A driven arm pivots on this post, which alone decides where the pivot axis lies. Datum: the pivot axis and the post's middle plane. The carrying plate's lower face is 27.5 mm above the axis. From it, in the middle plane, come one M5 screw on centre, 7.6 mm long below the plate, and two 3 mm dowels, 7 mm to each side, standing out 4.5 mm.

The pivot runs in two angular contact bearings, 7 x 19 x 6, back to back. Their outer rings must be held 2 mm apart, to within 0.005; a 13 mm diameter spacer turns between the inner rings. Fork plates turn on both sides, 15 mm apart, and the arm between them sweeps everything beyond 16 mm to the side of the axis and below. Each bearing carries up to 0.7 kN. Indoors. Quantity: 600 a year.

The preload depends on the distance between the outer rings, so the post has a solid shoulder, 2 mm wide, with a seat on each side. Shoulder and seats are ground in one holding, and the post's own thickness then plays no part. The seats are 18.99 mm for a light press. The shoulder's 13.6 mm bore clears the spacer by 0.3 mm all round.

The body is 10 mm thick, which leaves 2.5 mm to each fork plate. It is 22 mm wide with a bevelled head, so the wall round the bearings is about 1.5 mm. That thin wall carries a press fit, which is why the post is steel: C45, milled from a block and nickel plated. The grinding comes after the plating and leaves seats and shoulder bare: even 0.005 mm of nickel on each side of the shoulder would widen it by 0.01 mm, twice what is allowed.

The foot has a single M5 hole, 11 mm deep, between two 3 mm dowel holes. The dowels set the axis and the screw only clamps.

The model, in build123d:

```python
"""Base post."""

import math
from collections import namedtuple
from build123d import *

BASE_RISE = 27.5
LEAD_IN, EDGE = 0.3, 0.3
DRILL_TIP = 140  # point angle of blind holes
BearingSet = namedtuple("BearingSet", "bore outside race shoulder spacer")  # race: over the inner ring; shoulder: its width; spacer: its diameter
POST_SET = BearingSet(7, 19, 10.8, 2, 13)
SEAT_PRESS = 0.01  # K6, a light press
SPACER_GAP = 0.3
ARM_IN = 38
ARM_W = 15
POST_W, POST_HEAD, POST_BEVEL = 22, 11, 6.5
BASE_POST_T = 10
POST_MID = ARM_IN + ARM_W / 2
BASE_POST_DOWEL = 7  # a base post has one screw in the middle, and a dowel to each side
DOWEL_D = 3
DOWEL_HOLE = 6
BASE_TAP = 11


def turned(profile):
    """A solid of revolution about z from (radius, z) corners."""
    with BuildPart() as part:
        with BuildSketch(Plane.XZ):
            Polygon(*profile, align=None)
        revolve(axis=Axis.Z)
    return part.part


def blind_hole(d, depth, mouth=0.0):
    """A drilled hole from z = 0 down, with its point and a lead-in."""
    r = d / 2
    top = [(r + mouth, 0), (r, -mouth)] if mouth else [(r, 0)]
    return turned([(0, 0), *top, (r, -depth), (0, -depth - r / math.tan(math.radians(DRILL_TIP / 2)))])


def bearing_seat(bearings, thickness, middle):
    """The bore for a bearing set, up from z = 0: two seats, and between them the shoulder, whose middle lies at `middle`."""
    r, neck, low, high = (bearings.outside - SEAT_PRESS) / 2, bearings.spacer / 2 + SPACER_GAP, middle - bearings.shoulder / 2, middle + bearings.shoulder / 2
    return turned([(0, 0), (r + LEAD_IN, 0), (r, LEAD_IN), (r, low), (neck, low), (neck, high), (r, high), (r, thickness - LEAD_IN), (r + LEAD_IN, thickness), (0, thickness)])


def upright_outline(width, rise, head, bevel):
    """The post seen along its bore: the foot at +y, the head bevelled."""
    w = width / 2
    return [(w, rise), (-w, rise), (-w, bevel - head), (bevel - w, -head), (w - bevel, -head), (w, bevel - head)]


def base_post_holes():
    """Screws and dowels, as (radial, across): along the pivot axis, where the post's middle plane is at POST_MID, and to the side of it."""
    return [(POST_MID, 0)], [(POST_MID, s * BASE_POST_DOWEL) for s in (-1, 1)]


def foot_holes(holes, inner_face):
    """The foot's holes in the post's own (x, z)."""
    return [(across, radial - inner_face) for radial, across in holes]


def upright(outline, thickness, rise, bore, holes, inner_face, tap_depth):
    """The post: its bore along z, its inner face at z = 0 and its foot at y = rise."""
    screws, dowels = (foot_holes(h, inner_face) for h in holes)
    drillings = [(blind_hole(5, tap_depth), p) for p in screws] + [(blind_hole(DOWEL_D, DOWEL_HOLE, LEAD_IN), p) for p in dowels]
    with BuildPart() as part:
        with BuildSketch():
            Polygon(*outline, align=None)
        extrude(amount=thickness)
        chamfer(part.edges().group_by(Axis.Z)[0] + part.edges().group_by(Axis.Z)[-1], EDGE)
        add(bore, mode=Mode.SUBTRACT)
        for hole, (x, z) in drillings:
            with Locations(Plane((x, rise, z), z_dir=(0, 1, 0))):
                add(hole, mode=Mode.SUBTRACT)
    return part.part


thickness = BASE_POST_T
rise = BASE_RISE
holes = base_post_holes()
tap_depth = BASE_TAP

outline = upright_outline(POST_W, rise, POST_HEAD, POST_BEVEL)

result = upright(outline, thickness, rise, bearing_seat(POST_SET, thickness, thickness / 2), holes, POST_MID - thickness / 2, tap_depth)
```
